Please design the middle piece of a small universal joint, used at both ends of unpowered measuring struts. Two forks meet in it, a quarter turn apart, and their pin axes must cross at one point, since that point is where the strut's length is measured from.

Each fork has a slot 28.2 wide and 27 deep from the joint's centre. The pins are parallel pins to ISO 2338, of unhardened steel, Ø8, and fixed in the forks. One fork has a single pin right across. The other has two short ones that stop 5 mm from the centre. The joint swings up to 55° each way, back and forth for thousands of hours, and nobody will oil it often. It carries only a strut of about 10 kg. We make 36 a year.

Separate bushes would each add play between the pins and the point we measure from. With so little load the cross can be its own bearing, so I make it of phosphor bronze, which runs well on hardened pins with little grease. The ISO 2338 pins are too soft for that: over thousands of hours they would wear, and the play would get into the measured length. Before the joint is built they must be changed for hardened pins to ISO 8734, of the same diameter and lengths.

It is a plain block, 28 × 28 × 18, milled all round. The 28 mm leaves 0.1 mm on each side in the forks' slots. The 18 mm height keeps 5 mm of bronze above and below each pin, and the block's corners, 16.6 mm from the centre, turn freely in slots 27 deep.

Two holes are reamed right through to 8.04 in one jig, both at mid height, so their axes meet. They run into each other in the middle; the long pin fills one, and the short pins stop just clear of it.

The part in CadQuery (millimetres):

```python
"""Strut cross."""

import cadquery as cq

EDGE = 0.5  # lead-in at the mouth from which each hole is cut
FIT = 0.04  # running play, added to the pin's hole

PIN_D = 8
KNUCKLE_W = 28
KNUCKLE_T = 18
KNUCKLE_SEAT = PIN_D + FIT

cross = (
    cq.Workplane("XY")
    .box(KNUCKLE_W, KNUCKLE_W, KNUCKLE_T)
    .faces(">X")
    .workplane(centerOption="CenterOfBoundBox")
    .cskHole(KNUCKLE_SEAT, KNUCKLE_SEAT + 2 * EDGE, 90)
    .faces(">Y")
    .workplane(centerOption="CenterOfBoundBox")
    .cskHole(KNUCKLE_SEAT, KNUCKLE_SEAT + 2 * EDGE, 90)
)

result = cross
```
